- One of four feet under a country-style TV cabinet; it should look turned and carved.
- Holds the base's underside 90 mm above the floor.
- Screws by hand into an M8 thread in the base, 18 mm long, and must come off for packing.
- A 15 mm thick bracket beside it, reaching 25.5 mm down from the base, must be able to stop it from unscrewing, so it needs something to hook under.
- When the cabinet is shoved and the foot catches, 300 N act sideways 5 mm above the floor.
- The base's edge is 34 mm from the foot's axis.
- Floors get mopped.
- 1,600 a year.

Beech, turned with the grain along the axis, suits both the look and the bending load. A 46 mm collar bears on the base. The wider it is, the less the thread is pulled: 300 x 85/23 ≈ 1,100 N.

Below the collar is a 30 mm neck, which gives the bracket its hook. It is also the most stressed section: 300 x 66 Nmm on about 2,650 mm³ is 7.5 MPa, low for beech. Under it come a bulb about 57 mm across, inside the base's edge, and a cone that narrows towards the toe.

A 6 mm bore, 45 deep, takes the wood thread of an M8 x 60 hanger bolt with 17 mm left standing out. After turning, ball cutters carve 12 flutes down the cone and 8 leaves on the bulb. Then the foot is painted, the underside of the toe included: its bare end grain would soak up mop water and swell.

The model, in CadQuery:

```python
"""Foot."""

import math

import cadquery as cq

FOOT_H = 90
FOOT = [(0, 0, 0), (11, 0, 0), (11, 5, 3), (16, 8, 5), (16, 16, 5), (11.5, 20, 3), (22, 42, 3), (24.5, 43.5, 1),
        (29, 53, 14), (27, 64, 8), (15, 68.5, 3), (15, 73, 3), (23, 76.5, 5), (23, FOOT_H, 0), (0, FOOT_H, 0)]
FOOT_FLUTE_D, FOOT_FLUTES, LEAF_D, LEAVES = 5, 12, 3, 8
FOOT_FLUTE = [(0, 15.2, 24), (0, 21.1, 38.5)]  # paths of the carving ball: angle, radius, height
LEAF_EDGE, LEAF_RIB = [(1, 26.7, 47.5), (13, 28.6, 52.5), (21, 28.3, 59)], [(0, 29.1, 54), (0, 27.6, 62)]
HANGER_L = 60
HANGER_OUT = 17
HANGER_PILOT = 6
Z = cq.Vector(0, 0, 1)


def outline(corners):
    """A sketch through the corners, each rounded by its own radius."""
    wire = cq.Wire.makePolygon([cq.Vector(u, v, 0) for u, v, _ in corners], close=True)
    shape = cq.Sketch().face(wire)
    for u, v, radius in corners:
        if radius:
            shape = shape.reset().vertices(cq.selectors.NearestToPointSelector((u, v, 0))).fillet(radius)
    return shape.reset()


def polar(angle, r, z):
    """The point at an angle, radius and height."""
    return cq.Vector(r * math.cos(math.radians(angle)), r * math.sin(math.radians(angle)), z)


def carving():
    """The ball's diameter and path for each cut: the flutes down the cone, and both edges and the rib of each leaf on the bulb."""
    cuts = [(FOOT_FLUTE_D, FOOT_FLUTE, k * 360 / FOOT_FLUTES, 1) for k in range(FOOT_FLUTES)]
    cuts += [(LEAF_D, path, (k + 0.5) * 360 / LEAVES, s) for k in range(LEAVES) for path, s in ((LEAF_EDGE, -1), (LEAF_RIB, 1), (LEAF_EDGE, 1))]
    return [(d, [polar(turn + s * angle, r, z) for angle, r, z in path]) for d, path, turn, s in cuts]


def gouge(d, start, end):
    """What the ball sweeps between two points."""
    along = end - start
    r, half = d / 2, (along.Length + 0.3) / 2
    k = r * math.sqrt(0.5)
    return (
        cq.Workplane(cq.Plane((start + end) * 0.5, along, along.cross(Z)))
        .moveTo(-half - r, 0)
        .threePointArc((-half - k, -k), (-half, -r))
        .lineTo(half, -r)
        .threePointArc((half + k, -k), (half + r, 0))
        .close()
        .revolve(360, (0, 0, 0), (1, 0, 0))
        .val()
    )


foot = (
    cq.Workplane("XZ")
    .placeSketch(outline(FOOT))
    .revolve(360, (0, 0, 0), (0, 1, 0))
    .faces(">Z")
    .workplane(origin=(0, 0, FOOT_H))
    .hole(HANGER_PILOT, HANGER_L - HANGER_OUT + 2)
)
gouges = [gouge(d, *leg) for d, path in carving() for leg in zip(path, path[1:])]

result = cq.Workplane(obj=foot.val().cut(*gouges).clean())
```
